Requirements for the seat of a rear castor in a transport robot that weighs 1,900 kg with its load (200 seats a year):

- The castor's top plate is 135 × 110 mm, with four 11 mm holes at 105 × 80 mm, and bears on the seat's underside. Datum: the swivel axis.
- The wheels touch the floor 40 mm from that axis, in any direction.
- In braking on an uneven floor one castor may carry 9.6 kN.
- Above the seat runs the frame's lengthwise side plate, 8 mm thick, its near face 22 mm outboard of the axis.
- A 20 mm cross plate also stands on the seat, its middle 21 mm ahead of the axis. It has a tab 30 mm wide.
- The underside lies 145 mm above the floor and the side plate's lower edge 165 mm.

The two heights leave exactly 20 mm, so the shelf is a 20 mm plate of S355, laser-cut, drilled and tapped. Four M10 threads in it take the castor without nuts, which would be hard to reach inside the frame.

At 140 × 120 mm it is a little larger than the castor's plate and reaches past the side plate on both faces, so a fillet weld fits on each side.

The worst case is the castor swung inward. Its 9.6 kN then acts 55 mm from the outer end of the slot for the cross plate's tab, where about 100 mm of width is left: 9,600 × 55 / (100 × 20² / 6) = 79 MPa, even if the cross plate carries nothing. S355 takes that easily. The slot has 0.2 mm of play and locates the cross plate for welding.

The model, in OpenSCAD:

```openscad
// Castor shelf.

$fn = 96;

TAB = 30;
TAB_PLAY = 0.2;
CASTOR_Y = 495;
CASTOR_HOLES = [105, 80];
CASTOR_SEAT = [140, 120];
REAR_SHELF_T = 20;
WEB_Y = 474;
WEB_T = 20;

function grid(a, b) = [for (sa = [1, -1], sb = [1, -1]) [sa * a / 2, sb * b / 2]];

module holes(points, d) {
    for (p = points)
        translate(p) circle(d = d);
}

// Tabs that reach into the next plate, or, with play, the slots for them.
module tabs(points, w, h, play = 0) {
    for (p = points)
        translate(p) square([w + play, h + play], center = true);
}

module shelf() {
    linear_extrude(REAR_SHELF_T)
        difference() {
            // under the side member and beyond it: a fillet weld on each side
            offset(r = 5) offset(delta = -5) square(CASTOR_SEAT, center = true);
            tabs([[0, WEB_Y - CASTOR_Y]], TAB, WEB_T, TAB_PLAY);
            holes(grid(CASTOR_HOLES[0], CASTOR_HOLES[1]), 10);
        }
}

shelf();
```
